A rotator's shaft, with all that hangs from it, is carried by a nut on its M45 × 1.5 thread, which also sets the play of the taper bearings. The nut bears on the inner ring of the upper bearing, 45 mm in bore and about 64 mm across its back, and lies in an oil-filled pocket 80 mm in diameter that ends 12 mm above that ring. Expect about 30 kN along the axis at worst, from 10 kN of logs held off balance; the setting must be fine, and must stay put under shocks for years, on 300 rotators a year.

The bearing ring sets the diameter: 66 mm covers its 64 mm back and leaves 7 mm all round in the pocket for oil to pass. A height of 10 mm leaves 2 mm above. The thread is loaded lightly: 30 kN / (π × 43.5 × 10 / 2) = 44 MPa in shear.

I turn it from heat-treated 42CrMo4 tube. Thread and bearing face are cut in one chucking, so the face stands square to the thread and presses evenly on the ring.

Two blind 5 mm holes in the top, 56 mm apart, take a pin spanner, so the nut stays a plain turned ring. Since the nut must hold at any angle, an M5 set screw through the side locks it on the thread. It sits at a right angle to the spanner holes, where the wall is whole.

The part in CadQuery (millimetres):

```python
"""Shaft nut."""

import math
import cadquery as cq

NEAR, FAR = -1, 1
SIDES = (NEAR, FAR)


def tan(angle):
    return math.tan(math.radians(angle))


M5 = (5, 0.8, 4.2)
M45_FINE = (45, 1.5, 43.5)
DRILL_POINT = 140
NUT_D = 66
NUT_H = 10
NUT_KEY_D = 5
NUT_KEY_R = 28


def drilled(d, depth):
    """A hole down from z = 0 that ends in the drill's point."""
    return (
        cq.Workplane("XZ")
        .polyline([(0, 0), (d / 2, 0), (d / 2, -depth), (0, -depth - d / 2 / tan(DRILL_POINT / 2))])
        .close()
        .revolve(360, (0, 0, 0), (0, 1, 0))
    )


NUT_LOCK = (NUT_D / 2, 0, NUT_H / 2)
NUT_KEYS = [(0, side * NUT_KEY_R, NUT_H) for side in SIDES]

ring = (
    cq.Workplane("XY")
    .circle(NUT_D / 2)
    .extrude(NUT_H)
    .edges("%CIRCLE")
    .chamfer(0.5)
    .faces(">Z")
    .workplane()
    .hole(M45_FINE[0])
)
for key in NUT_KEYS:  # for a pin spanner
    ring = ring.cut(drilled(NUT_KEY_D, NUT_H / 2).translate(key))
ring = ring.cut(cq.Workplane("YZ", origin=NUT_LOCK).circle(M5[0] / 2).extrude(-NUT_D / 2))

result = ring
```
